The user fills a coolant tank while watching the level through a bought sight glass at the back of the cabinet. We need the part that holds this glass on the tank and leads the liquid to it.

The tank's rear wall is 1.5 mm stainless 304 with a 24.5 mm hole; its outside face is the datum. Over the wall lie 24 mm of foam, cut to suit your part. The painted rear panel runs from 27.5 to 29 mm, with a 37 mm opening on the same axis. The tank is cold and must not touch it.

The sight glass has an M26 × 1.5 thread 9 mm long, a hexagon 27 mm across flats and 8 mm thick, a window of 18 mm and its own seal. The hexagon should stand in the panel's opening, where the window can be seen.

The liquid is glycol-water or ethanol down to −20 °C, with only its own head. 1,000 a year.

This is a ring turned from 304, welded to the tank wall round the hole and passivated. Turning gives a clean thread and a square end face, which thin tank sheet cannot offer.

It is 24 mm long, so its end is level with the foam and 3.5 mm short of the rear panel. The 8 mm hexagon then reaches from 24 to 32 mm, through the opening and 3 mm past the panel's outside face.

The bore is 24.5 mm, the same as the hole in the wall, so there is no step at the wall, and it is wider than the 18 mm window all round. The outer 13 mm is threaded M26 × 1.5, which takes the glass's 9 mm of thread with 4 mm to spare. An outside diameter of 32 mm leaves 3 mm of wall around the thread.

The model, in CadQuery:

```python
"""Sight boss."""

import cadquery as cq

SIGHT_D = 32
SIGHT_L = 24
SIGHT_THREAD = (26, 1.5, 13)
SIGHT_BORE = SIGHT_THREAD[0] - SIGHT_THREAD[1]

result = (
    cq.Workplane("XY")
    .circle(SIGHT_D / 2)
    .extrude(SIGHT_L)
    .faces(">Z")
    .workplane()
    .cboreHole(SIGHT_BORE, SIGHT_THREAD[0], SIGHT_THREAD[2])
)
```
